This pulley turns the robot's tool shaft. It sits on a rotary spline nut and is driven by a toothed belt, HTD 5M, 500 mm long and 25 mm wide, from a 20-tooth pinion 140.6 mm away. The step must be 3.2:1.

The nut's upper end face is the datum. A 30 mm pilot stands 3 mm above it, with six M4 threads on a 40 mm circle round that. The belt runs from 4 mm below the face to 21 mm above. The casting comes up to 10 mm below the face; another pulley turns 26.5 mm above it. A separate steel ring, 1.5 mm thick with a 76 mm bore, will keep the belt from dropping off; it needs four M3 threads on 86 mm.

Peak torque is 15 N m, speed up to 2,000°/s, with quick reversals. Make 800 a year.

3.2 × 20 gives 64 teeth and an outside of 100.7 mm. Quick reversals ask for low inertia and hard-wearing teeth, so the pulley is turned from 7075 and hollowed out.

An 8 mm web sits on the nut's face, centred by a 30 mm bore. Above it the inside opens to 86 mm, leaving about 5 mm of rim under the tooth gaps. Below it there is a 76 mm recess, because the belt hangs lower than the nut's face.

The teeth are 27 mm long, 1 mm more than the belt on each side. Such narrow gaps are milled from both ends, which a solid flange would prevent; that is why the belt's lower rim is a screwed ring. Its M3 threads end in the thick corner between rim and web.

At 15 N m the belt pulls 15 / 0.0509 = 295 N. The six M4 screws carry 15 / 0.020 / 6 = 125 N each, by friction.

The model, in CadQuery:

```python
"""Roll nut pulley. Z is the height above the underside of the robot's foot; the nut's upper end face lies at z = 398."""

import math
import cadquery as cq

FOREARM_UNDER = 374


def polar(r, degrees):
    return cq.Vector(r * math.cos(math.radians(degrees)), r * math.sin(math.radians(degrees)))


PITCH = {3: 0.5, 4: 0.7, 5: 0.8, 6: 1, 8: 1.25, 10: 1.5}
CLEAR = {3: 3.4, 4: 4.5, 5: 5.5, 6: 6.6, 8: 9, 10: 11}
DRILL_POINT = 140


def tapped(level, size, depth):
    """A blind tapped hole on the Z axis, going up from that level."""
    pitch = PITCH[size]
    r, drilled = (size - pitch) / 2, depth + 3 * pitch
    tip = r / math.tan(math.radians(DRILL_POINT / 2))
    return (
        cq.Workplane("XZ", origin=(0, 0, level))
        .polyline([(0, 0), (size / 2, 0), (size / 2, depth), (r, depth), (r, drilled), (0, drilled + tip)])
        .close()
        .revolve(360, (0, 0, 0), (0, 1, 0))
        .val()
    )


NUT_NOSE = 24
NUT_PILOT = 30
NUT_PULLEY_CIRCLE = 40
BELT_PITCH = 5
BELT_CORD = 0.57
GROOVE_DEPTH, GROOVE_ROOT, GROOVE_TIP, GROOVE_FLANK = 2.16, 1.56, 0.48, 7  # HTD 5M: depth, two radii, degrees
ROLL_SECOND_LARGE, ROLL_SECOND_Z, ROLL_SECOND_TOP = 64, 393, 420  # teeth, lower and upper edge of the teeth


def tip_r(teeth):
    return teeth * BELT_PITCH / math.tau - BELT_CORD


def groove_side(teeth):
    """Half of the gap on +X: the centres of its root and of the tooth's tip, both ends of the flank, and the end of the tip."""
    root, along, normal = cq.Vector(tip_r(teeth) - GROOVE_DEPTH + GROOVE_ROOT, 0), polar(1, GROOVE_FLANK), polar(1, GROOVE_FLANK + 90)
    aside = root.dot(normal) + GROOVE_ROOT + GROOVE_TIP
    tip = normal * aside + along * math.sqrt((tip_r(teeth) - GROOVE_TIP + 0.02) ** 2 - aside**2)
    return root, tip, root + normal * GROOVE_ROOT, tip - normal * GROOVE_TIP, tip + tip.normalized() * GROOVE_TIP


def grooves(teeth, z, top):
    """The gaps of an HTD 5M pulley."""
    root, tip, foot, knee, lip = groove_side(teeth)
    tip_angle = math.degrees(math.atan2(tip.y, tip.x))
    bend = tip + polar(GROOVE_TIP, (GROOVE_FLANK - 90 + tip_angle) / 2)
    gap = (
        cq.Workplane("XY", origin=(0, 0, z))
        .moveTo(tip_r(teeth) + 2, 0)
        .lineTo(lip.x, lip.y)
        .threePointArc((bend.x, bend.y), (knee.x, knee.y))
        .lineTo(foot.x, foot.y)
        .threePointArc((root.x - GROOVE_ROOT, 0), (foot.x, -foot.y))
        .lineTo(knee.x, -knee.y)
        .threePointArc((bend.x, -bend.y), (lip.x, -lip.y))
        .close()
        .extrude(top - z)
        .val()
    )
    return cq.Workplane("XY").polarArray(0, 0, 360, teeth).eachpoint(lambda place: gap.moved(place))


ROLL_NUT_FACE = FOREARM_UNDER + NUT_NOSE
WHEEL_HOLLOW = 76
WHEEL_RIM_CIRCLE = 86
TIP_R = tip_r(ROLL_SECOND_LARGE)

# the turned outline (radius, z) with its corners broken
ROLL_NUT_PULLEY = [
    (NUT_PILOT / 2, ROLL_NUT_FACE + 0.5),
    (NUT_PILOT / 2 + 0.5, ROLL_NUT_FACE),
    (WHEEL_HOLLOW / 2, ROLL_NUT_FACE),
    (WHEEL_HOLLOW / 2, ROLL_SECOND_Z + 0.5),
    (WHEEL_HOLLOW / 2 + 0.5, ROLL_SECOND_Z),
    (TIP_R - 0.3, ROLL_SECOND_Z),
    (TIP_R, ROLL_SECOND_Z + 0.3),
    (TIP_R, ROLL_SECOND_TOP - 0.3),
    (TIP_R - 0.3, ROLL_SECOND_TOP),
    (43.5, ROLL_SECOND_TOP),
    (43, ROLL_SECOND_TOP - 0.5),
    (43, ROLL_NUT_FACE + 8),
    (NUT_PILOT / 2 + 0.3, ROLL_NUT_FACE + 8),
    (NUT_PILOT / 2, ROLL_NUT_FACE + 8 - 0.3),
]
ROLL_PULLEY_HOLES = (
    cq.Workplane("XY", origin=(0, 0, ROLL_NUT_FACE))
    .polarArray(NUT_PULLEY_CIRCLE / 2, 0, 360, 6)
    .circle(CLEAR[4] / 2)
    .extrude(8)
)
rim_tap = tapped(ROLL_SECOND_Z, 3, 7.5)
WHEEL_RIM_TAPS = (
    cq.Workplane("XY")
    .polarArray(WHEEL_RIM_CIRCLE / 2, 45, 360, 4)
    .eachpoint(lambda place: rim_tap.moved(place))
)

result = (
    cq.Workplane("XZ")
    .polyline(ROLL_NUT_PULLEY)
    .close()
    .revolve(360, (0, 0, 0), (0, 1, 0))
    .cut(grooves(ROLL_SECOND_LARGE, ROLL_SECOND_Z, ROLL_SECOND_TOP))
    .cut(ROLL_PULLEY_HOLES)
    .cut(WHEEL_RIM_TAPS)
)
```
